Each sprung arm of a tracked robot carries two wheels, one on either side of the track's centre lugs. You have the axle that joins them to the arm.

Zero is the track's middle, positive outward. The arm is an 8 mm steel plate from +6 to +14 mm with a 28.2 mm hole, and the axle is welded into it. Each wheel runs on a 6204 bearing (20 × 47 × 14 mm), whose inner ring starts 31 mm from zero. A 34 mm washer and an M10 screw clamp each ring from its end.

Worst case, the loaded machine rocks on one stone and a single wheel takes 1.7 kN. Wet and muddy outdoors. Quantity: 240 a year.

It must weld to a steel plate, so it is S355, turned from bar. The inner wheel is the hard case: its bearing's middle is 38 mm inside zero and the plate's face 6 mm outside, a lever of 44 mm. 1.7 kN gives 75 N m, and at 28 mm diameter that is 35 MPa beside the weld, low enough for a welded joint that sees every bump.

A 32 mm collar ends at +6 mm and stops against the plate, so the axle sits at the right depth without measuring. The ends step down to 20 mm, less a 0.02 mm slip, and the steps are the rings' shoulders.

Each end stops 0.3 mm short of its bearing's outer face, so the washer clamps the ring and not the axle. Both ends are tapped M10, 20 mm deep. It is coated after welding, with the seats masked.

CAD program (build123d, mm):

```python
"""Road axle. z = 0 is the track's middle"""

from math import dist
from build123d import *

PITCH = {2: 0.4, 3: 0.5, 4: 0.7, 5: 0.8, 6: 1, 8: 1.25, 10: 1.5, 12: 1.75, 20: 2.5, 24: 3}
B6204 = (20, 47, 14)
EDGE = 0.5
AXLE_TAP = 20
SLIP = 0.02
TRACK_X = 321
ROAD_GAP = 50
ROAD_SHOULDER = 6
ARM_X = 327
AXLE_D = 28
AXLE_COLLAR_D = 32
AXLE_COLLAR_START = -6
AXLE_SHOULDER = ROAD_GAP / 2 + ROAD_SHOULDER  # from the track's middle


def steps(start, *rows, inside=False):
    """(radius, z) points of a stepped shaft or bore. Each row: diameter, z where it ends, and the chamfers at its two ends."""
    points, way = [], 1 if inside else -1
    for d, end, *edges in rows:
        a, b = edges or (0, 0)
        points += [(d / 2 + way * a, start), (d / 2, start + a)] if a else [(d / 2, start)]
        points += [(d / 2, end - b), (d / 2 + way * b, end)] if b else [(d / 2, end)]
        start = end
    return points


def half(outer, inner=None):
    """Half section of a round piece in the XZ plane, from its outer and inner points, both with rising z."""
    points = outer + (inner or [(0, outer[0][1]), (0, outer[-1][1])])[::-1]
    points = [p for p, q in zip(points, points[1:] + points[:1]) if dist(p, q) > 1e-6]
    with BuildSketch(Plane.XZ) as section:
        Polygon(*points, align=None)
    return section.sketch


def tapped(m, mouth, depth, way):
    """Half section of a blind tapped hole on the z axis, with its tap drill and drill point."""
    core, floor = m - PITCH[m], depth + 3 * PITCH[m]
    return half([(r, mouth + way * z) for r, z in [(m / 2, 0), (m / 2, depth), (core / 2, depth), (core / 2, floor), (0, floor + 0.3 * core)]])


end, seat = AXLE_SHOULDER + B6204[2] - 0.3, B6204[0] - SLIP
with BuildPart() as axle:
    revolve(half(steps(-end, (seat, -AXLE_SHOULDER, EDGE, 0), (AXLE_D, AXLE_COLLAR_START), (AXLE_COLLAR_D, ARM_X - TRACK_X, EDGE, 0), (AXLE_D, AXLE_SHOULDER, 0, EDGE), (seat, end, 0, EDGE))))
    revolve(tapped(10, -end, AXLE_TAP, 1), mode=Mode.SUBTRACT)
    revolve(tapped(10, end, AXLE_TAP, -1), mode=Mode.SUBTRACT)

result = axle.part
```
